A travel gearmotor sits on a horizontal base plate that sticks out from the end of a gantry truck. The base is 15 mm thick and 120 mm wide, widening from 133 mm out, and is welded to an upright flange bolted to the truck. The corner between them needs stiffening on top.

Take the corner of the base's top and the flange's face as datum. The flange rises 105 mm. Its bolts stand 32 mm to each side of the middle, with 30 mm washers on this face. The gearbox begins 166 mm out and comes within 3 mm of the middle line. The pinion pushes or pulls along the rail with up to 5.3 kN, 92 mm below the base's top, and the motor weighs 16 kg at 238 mm out.

All are welded and painted together. We make 24 a year.

The pinion's force acts well below the base and tries to bend it at the flange. The base alone would see about 490 N m on a section modulus of 4,500 mm³, roughly 110 MPa, and it would flex with every start.

One upright rib on the middle line changes the section from a flat plate to a T. With a rib 95 mm high and 10 mm thick, the stress at the flange falls to about 20 MPa.

It runs 150 mm along the base and stops 16 mm before the gearbox. In that short bare length the base still sees around 90 MPa, which S235 bears. At 10 mm thick the rib leaves 12 mm to the washers on either side, room for a socket. The height stays 10 mm below the flange's top edge. The outer edge slopes down to the base, and the top keeps a 15 mm flat. It is a plain laser-cut plate.

CAD program (CadQuery, mm):

```python
"""Drive rib, lying on its side: from the datum corner x runs out along the base and y up the flange; z = 0 is the middle line."""

import cadquery as cq

DRIVE_RIB = (150, 15, 95, 10)


def gusset(foot, top, h, t):
    return (
        cq.Workplane("XY")
        .polyline([(0, 0), (foot, 0), (top, h), (0, h)])
        .close()
        .extrude(t / 2, both=True)
    )


result = gusset(*DRIVE_RIB)
```
